A sensor housing on the rod tip of a hand-worn haptic device needs its back closed, and this part does it. Distances run inward from the housing's rim, in mm.
- The housing is 21 x 11 outside; its cavity is 19 x 9.
- A circuit board lies with its back 2.2 inside the rim and must be kept on its ledge.
- Each long wall has a slot, 4.6 long, at mid-length, from 0.65 to 2.2 inside the rim.
- The end wall nearer the lead's hole has a notch in its rim to lift the lid by, 3 wide and 0.5 deep.
- A sensor lead in a 0.9 sleeve comes through the board 3.5 from the housing's mid-length, along the centre line, and is soldered 4.6 further on, past the middle. Pulls on it must not reach the solder.
- It must open for repair without damage, and close without loose fasteners.
- Indoor use; nothing presses on it but fingers. 60 a year.

A lid that has to snap and let go needs a spring, so I make one out of its own rim. The plate is 0.7 mm thick and carries a rim 2.2 mm high, which centres it with 0.1 mm of play and keeps the board on its ledge, free to rise by 0.07 mm at most.

Along each long side a slit, 16 x 0.6 mm, frees the rim from the plate. The strip is 0.7 mm thick and has a barb in its middle. It must give 0.35 mm to pass the wall. The barb stiffens the middle 4 mm and leaves 6 mm to bend on either side, so the strain is up to 3 x 0.35 x 0.7 / 6² = 2.0%, which a print in tough resin can take. The barbs' backs slope at about 40°, so they slide out when the lid is lifted.

Two ribs, 0.7 mm apart, pinch the 0.9 mm sleeve between the board's hole and the solder joints. It is printed in tough resin with the outer face down.

The model, in FreeCAD:

```python
"""Tip lid. The housing's rim is at x = -5.1, and +x runs into the housing; its mid-length is at z = -3.5, and the lead comes through the board at y = z = 0."""

import FreeCAD as App
import Part
from FreeCAD import Vector

EDGE = 0.3
TIP_L, TIP_W, TIP_T, TIP_SHORT, TIP_CORNER = 21, 11, 5.8, 7, 1.2
TIP_WALL = 1
TIP_LID_T = 0.7
TIP_BOARD_AT = 2.1
LID_SPRING, LID_SLIT, LID_BARB, LID_BARB_L = 16, 0.6, 0.35, 4
LID_GRIP_AT, LID_GRIP_L, LID_GRIP_T = -1.8, 1, 1.1  # two ribs pinch the lead's sleeve: place, length, thickness
TIP_MID = TIP_SHORT - TIP_L / 2
BOARD_T = 0.8
LEAD_D = 0.9
LEAD_GRIP = 0.2
SIDE_PLAY = 0.2


def brick(x0, x1, y0, y1, z0, z1):
    return Part.makeBox(x1 - x0, y1 - y0, z1 - z0, Vector(x0, y0, z0))


def tip_block(x0, x1, inset=0):
    y, z = TIP_W / 2 - inset, TIP_L / 2 - inset
    block = brick(x0, x1, -y, y, TIP_MID - z, TIP_MID + z)
    corners = [e for e in block.Edges if abs(e.Vertexes[0].X - e.Vertexes[1].X) > 0.1]
    return block.makeFillet(max(TIP_CORNER - inset, 0.4), corners)


def chamfer_end(shape, x, size):
    return shape.makeChamfer(size, [e for e in shape.Edges if abs(e.CenterOfMass.x - x) < 1e-4])


def mirrored_pair(points, z, length):
    points = [Vector(px, py, z - length / 2) for px, py in points]
    prism = Part.Face(Part.makePolygon(points + points[:1])).extrude(Vector(0, 0, length))
    return [prism, prism.mirror(Vector(0, 0, 0), Vector(0, 1, 0))]


inside, root = TIP_W / 2 - TIP_WALL, TIP_LID_T - TIP_T + LID_SLIT
floor, slot = TIP_LID_T - TIP_T, (LEAD_D - LEAD_GRIP) / 2
lid = chamfer_end(tip_block(-TIP_T, floor), -TIP_T, EDGE)
rim = TIP_T - TIP_LID_T - TIP_BOARD_AT - BOARD_T  # centres the lid and holds the board down
frame = chamfer_end(tip_block(floor, floor + rim, TIP_WALL + 0.1), floor + rim, 0.2)
frame = frame.cut(tip_block(floor, floor + rim, TIP_WALL + 0.8))
# the rim's long sides are slit free, and spring their barbs into the housing; the barbs' backs slope at 40 degrees and let go when the lid is lifted
frame = frame.cut(brick(root - LID_SLIT, root, -TIP_W, TIP_W, TIP_MID - LID_SPRING / 2, TIP_MID + LID_SPRING / 2))
barbs = mirrored_pair(
    [(root, inside - 0.1), (root + 1.4, inside - 0.1), (root + 0.7, inside + LID_BARB), (root + 0.55, inside + LID_BARB)],
    TIP_MID, LID_BARB_L)
# two ribs pinch the lead between the board's hole and its solder joints
top = floor + rim - SIDE_PLAY
ribs = mirrored_pair(
    [(floor, slot), (top - EDGE, slot), (top, slot + EDGE), (top, slot + LID_GRIP_T), (floor, slot + LID_GRIP_T)],
    LID_GRIP_AT, LID_GRIP_L)

result = lid.multiFuse([frame] + barbs + ribs).removeSplitter()
Part.show(result)
```
